This part holds a drone's survey camera on the shaft of the gimbal's tilt motor. Datum: the tilt axis, through the middle of the camera's height and depth; distances along it are from the roll axis, positive toward the motor.

- Camera: 59 long, 41 high, 21 deep (mm), 85 g. One end at +5, the rest toward minus. Its long back edges are rounded to 3.7. It goes in from the front, with a 1.5 mm foam pad behind it.
- A USB plug, fitted beforehand, leaves the +5 end 13.5 below the axis; its socket is 7 high and 3 deep. The plug's moulded body, 11 high, begins at +8.3.
- Shaft: 4 mm with a flat, tip at +8. The motor's bracket begins at +19; its four screw heads stand out to +17.6, and leave a circle of 14.3 free round the shaft.
- A front retainer takes M2 × 6 screws at −7, 22.6 above and below the axis; it is 2 thick.
- Keep the camera's buttons and display free, beyond −30.
- Beyond −12, stay within 23 above and below: another arm passes there.
- Motor torque 0.06 N m; 500 a year, outdoors.

The camera must not shift against the motor shaft, so pocket and hub are milled in one piece from 6061-T6.

A short C-shaped pocket grips only the motor end of the camera, from −18 to +5. That leaves the display and buttons open. It has 0.1 mm of play above and below. The back stands 1 mm off the camera, so the 1.5 mm pad is squeezed and pushes the camera forward against its retainer.

The lips are 4 mm thick where they take the M2 threads, 5 mm deep for 4 mm of screw. Over the last 6 mm they thin to 1.5 mm and reach 22.1 mm from the axis, inside the passing arm's limit.

The 13 mm hub ends at +18, 1 mm short of the bracket, and holds 10 mm of shaft in a 4.03 mm bore. An M3 set screw bears on the flat. An 8 mm notch in the end wall, open to the front, lets the plug go in with the camera.

CAD program (build123d, mm):

```python
"""Camera cradle. Its x is the pitch axis."""

from build123d import *

M3 = 3
M2 = 2
GM_SHAFT = 4
CAMERA_H = 41
CAMERA_T = 21
CAMERA_END = 5
CRADLE_SIDE, CRADLE_BACK, CRADLE_LIP, CRADLE_FROM, CRADLE_PLAY, CRADLE_R = 3, 2, 4, -18, 0.1, 2.5
CRADLE_TIP_L, CRADLE_TIP_T = 6, 1.5  # the lips end thin, and pass the yaw arm at full roll
PAD_ROOM = 1
CRADLE_FLOOR = CAMERA_T / 2 + PAD_ROOM
CRADLE_HUB_D, CRADLE_HUB_TO, CRADLE_BORE, GRUB_X = 13, 18, GM_SHAFT + 0.03, 13.5
PORT_Z = -13.5
PORT_NOTCH = 8
RETAINER_X = -7
RETAINER_Z = CAMERA_H / 2 + CRADLE_PLAY + CRADLE_LIP / 2
LOW, HIGH = (Align.CENTER, Align.CENTER, Align.MIN), (Align.CENTER, Align.CENTER, Align.MAX)
SIDES = (1, -1)
CRADLE_IN, CRADLE_OUT = CAMERA_H / 2 + CRADLE_PLAY, CAMERA_H / 2 + CRADLE_PLAY + CRADLE_LIP


def cradle_side(height, back, radius):
    """A side view of the cradle or of its room, as (y, z), with round corners at the back."""
    with BuildSketch(mode=Mode.PRIVATE) as side:
        Polygon((-CAMERA_T / 2, -height), (back, -height), (back, height), (-CAMERA_T / 2, height), align=None)
        fillet(side.vertices().group_by(Axis.X)[-1], radius)
    return side.sketch


def cradle_tip():
    return cradle_side(CRADLE_IN + CRADLE_TIP_T, CRADLE_FLOOR + CRADLE_BACK, CRADLE_R + 3)


def port_notch():
    """Open to the front, so that the camera goes in with its plug."""
    with BuildSketch(mode=Mode.PRIVATE) as notch:
        with Locations((3, PORT_Z)):
            RectangleRounded(CAMERA_T, PORT_NOTCH, 3, align=(Align.MAX, Align.CENTER))
    return notch.sketch


with BuildPart() as cradle:
    with BuildSketch(Plane.YZ.offset(CRADLE_FROM + CRADLE_TIP_L)):
        add(cradle_side(CRADLE_OUT, CRADLE_FLOOR + CRADLE_BACK, 4))
    extrude(amount=CAMERA_END + CRADLE_SIDE - CRADLE_FROM - CRADLE_TIP_L)
    with BuildSketch(Plane.YZ.offset(CRADLE_FROM)):
        add(cradle_tip())
    extrude(amount=CRADLE_TIP_L)
    with BuildSketch(Plane.YZ.offset(CRADLE_FROM)):
        add(cradle_side(CRADLE_IN, CRADLE_FLOOR, CRADLE_R + 1))
    extrude(amount=CAMERA_END - CRADLE_FROM, mode=Mode.SUBTRACT)
    with Locations(Plane.YZ.offset(CAMERA_END)):
        Cylinder(CRADLE_HUB_D / 2, CRADLE_HUB_TO - CAMERA_END, align=LOW)
        Cylinder(CRADLE_BORE / 2, CRADLE_HUB_TO - CAMERA_END, align=LOW, mode=Mode.SUBTRACT)
    with BuildSketch(Plane.YZ.offset(CAMERA_END)):
        add(port_notch())
    extrude(amount=CRADLE_SIDE, mode=Mode.SUBTRACT)
    with Locations((GRUB_X, 0, 0)):
        Cylinder(M3 / 2, CRADLE_HUB_D, align=HIGH, mode=Mode.SUBTRACT)
    with Locations(*[(RETAINER_X, -CAMERA_T / 2, side * RETAINER_Z) for side in SIDES]):
        Cylinder(M2 / 2, 10, rotation=(90, 0, 0), mode=Mode.SUBTRACT)
        Cylinder(0.8, 14, rotation=(90, 0, 0), mode=Mode.SUBTRACT)

result = cradle.part
```
